A small brushed motor drives the first wheel of a gear train through this pinion. Datum: the pinion's end nearer the motor, z = 0.
- Shaft: 2 mm, with a knurled end 2.05 across from z = 0 to 1.8. No key or flat. The pinion must not slip.
- Wheel: aluminium, hard anodised, 51 teeth, module 0.3, pressure angle 20 degrees, profile shift -0.4, tip 15.6. Its axis is 9.3 mm away and its teeth lie from z = 0.3 to 1.1.
- Reduction: between 4.5 and 4.8 to 1.
- Load: 14 mN m at stall, 19,600 rpm free.
- Room: 4.6 mm across, with a fixed roof at z = 2.2.
- Greased once, at assembly.
- Cutting tools on hand: reamers from 2 mm, hobs from module 0.3.
- 100,000 a year.

With 51 teeth on the wheel, 11 teeth give 4.64:1 and fill the 9.3 mm centre distance exactly at module 0.3. Eleven standard teeth would be undercut, so the profile is shifted by +0.4, which balances the wheel's -0.4. The shift also lifts the root to 2.79 mm, and so leaves 0.39 mm of metal round the 2 mm bore.

The tooth force is small: 14 mN m / 1.65 mm = 8.5 N. Brass carries that easily, turns and hobs fast from bar, and gives a little when it is pressed onto the knurl with 0.05 mm of interference.

The wheel needs only 0.8 mm of face, but the pinion is 1.8 long to use the whole knurl for grip. The tip is 4.1 mm, which leaves 0.25 mm all round in the 4.6 mm room. Both ends have the tooth tips broken by 0.15 mm, so the pinion can be turned into mesh when the motor goes in.

CAD program (CadQuery, mm):

```python
"""Motor pinion."""

import math
import cadquery as cq

MODULE = 0.3
TEETH = 11
SHIFT = 0.4
TIP_D = 4.1
BACKLASH = 0.02
PRESSURE_ANGLE = 20
EDGE = 0.15
MOTOR_PINION_L = 1.8
MOTOR_PINION_BORE_D = 2


def polar(r, angle):
    return r * math.cos(angle), r * math.sin(angle)


def flank(tip_d):
    """Radius and half angle of a tooth, from root to tip, along its involute."""
    pressure = math.radians(PRESSURE_ANGLE)
    pitch_r = MODULE * TEETH / 2
    root_d = MODULE * (TEETH - 2.5 + 2 * SHIFT)
    base_r, root_r, tip_r = pitch_r * math.cos(pressure), root_d / 2, tip_d / 2
    thickness = MODULE * (math.pi / 2 + 2 * SHIFT * math.tan(pressure)) - BACKLASH

    def half_angle(r):
        roll = math.acos(min(base_r / r, 1))
        return thickness / (2 * pitch_r) + math.tan(pressure) - pressure - math.tan(roll) + roll

    return [(r, half_angle(r)) for r in (root_r, base_r, (base_r + tip_r) / 2, tip_r)]


def teeth_outline(tip_d):
    """The toothed outline, with one tooth on +x."""
    side, pitch = flank(tip_d), 2 * math.pi / TEETH
    root_r, root_half = side[0]
    tip_r = side[-1][0]
    outline = cq.Workplane("XY").moveTo(*polar(root_r, -root_half))
    for k in range(TEETH):
        rising, falling = ([polar(r, k * pitch + way * half) for r, half in side] for way in (-1, 1))
        outline = (
            outline.lineTo(*rising[1])
            .threePointArc(rising[2], rising[3])
            .threePointArc(polar(tip_r, k * pitch), falling[3])
            .threePointArc(falling[2], falling[1])
            .lineTo(*falling[0])
            .threePointArc(polar(root_r, (k + 0.5) * pitch), polar(root_r, (k + 1) * pitch - root_half))
        )
    return outline.close()


length = MOTOR_PINION_L
bore_d = MOTOR_PINION_BORE_D

tip = TIP_D / 2
blank = (
    cq.Workplane("XZ")
    .polyline([
        (bore_d / 2, 0),
        (tip - EDGE, 0),
        (tip, EDGE),
        (tip, length - EDGE),
        (tip - EDGE, length),
        (bore_d / 2, length),
    ])
    .close()
    .revolve(360, (0, 0, 0), (0, 1, 0))
)

result = teeth_outline(TIP_D + 0.02).extrude(length).intersect(blank)
```
